Two safety valves of a steam steriliser stand on top of its cabinet. This part carries one of them and brings it steam from a manifold below the deck. Heights are from the part's seat.

- Seat: a 20 mm hole, 6 mm deep, in the top of a horizontal 30 mm round bar of stainless 304. An 11 mm passage opens into it.
- Deck: top face at 76 mm, with a 37 mm hole. The deck is lowered over the part during assembly.
- A rubber ring made for a 30 mm round, 4 mm high, grips the part and lies on the deck.
- Valve: G1/2 male thread 11 mm long, 12 mm inlet, 27 mm hexagon. Its seating face belongs at 85 to 90 mm, clear of the ring.
- A second valve stands 50 mm away, centre to centre.
- Steam to 126 °C, 2.3 bar, monthly descaling.
- 4,000 a year.

Two diameters are needed: the manifold accepts only 20 mm, while a G1/2 thread is itself 20.96 mm across. So I turn a slim stem and a thick head in one piece from 304 bar, and weld the stem into its seat.

The stem is 19.7 mm, with a 12 mm bore that matches the valve's inlet and is no tighter than the passage below. That leaves a wall of 3.85 mm. A short cone leads to the 30 mm head, which fits the rubber ring and leaves 4.5 mm of metal outside the thread. In the deck's hole it has 3.5 mm of room all round.

The head is 25 mm long, enough to surround the threaded hole and pass through the deck. The hole is drilled 18 mm deep and threaded for 14 mm, so the tap has room to run out and the valve's 11 mm thread never bottoms.

The top lies at 88 mm, 12 mm above the deck, so the valve's hexagon stays 8 mm above the ring.

CAD program (FreeCAD, mm):

```python
"""Riser."""

from math import radians, tan

import FreeCAD as App
import Part
from FreeCAD import Vector

POINT = tan(radians(31))
G12 = 20.955
G12_CORE = 19
SPIGOT_PLAY = 0.3
HEADER_BORE = 12
HEADER_SPIGOT = 20
RISER_D = 30
RISER_L = 88
RISER_HEAD = 25
RISER_TAP = 14


def rod(d, z0, z1):
    return Part.makeCylinder(d / 2, z1 - z0, Vector(0, 0, z0))


def taper(d0, d1, z0, z1):
    return Part.makeCone(d0 / 2, d1 / 2, z1 - z0, Vector(0, 0, z0))


def drilled(d, depth):
    return rod(d, -depth, 0).fuse(taper(0, d, -depth - d / 2 * POINT, -depth))


spigot_d = HEADER_SPIGOT - SPIGOT_PLAY
head_z = RISER_L - RISER_HEAD

riser = rod(spigot_d, 0, head_z - 5).multiFuse([
    taper(spigot_d, RISER_D, head_z - 5, head_z),
    rod(RISER_D, head_z, RISER_L - 0.5),
    taper(RISER_D, RISER_D - 1, RISER_L - 0.5, RISER_L),
]).removeSplitter()
riser = riser.cut(rod(HEADER_BORE, 0, RISER_L))
riser = riser.cut(rod(G12, RISER_L - RISER_TAP, RISER_L))
riser = riser.cut(drilled(G12_CORE, RISER_TAP + 4).translated(Vector(0, 0, RISER_L)))

result = riser.removeSplitter()
Part.show(result)
```
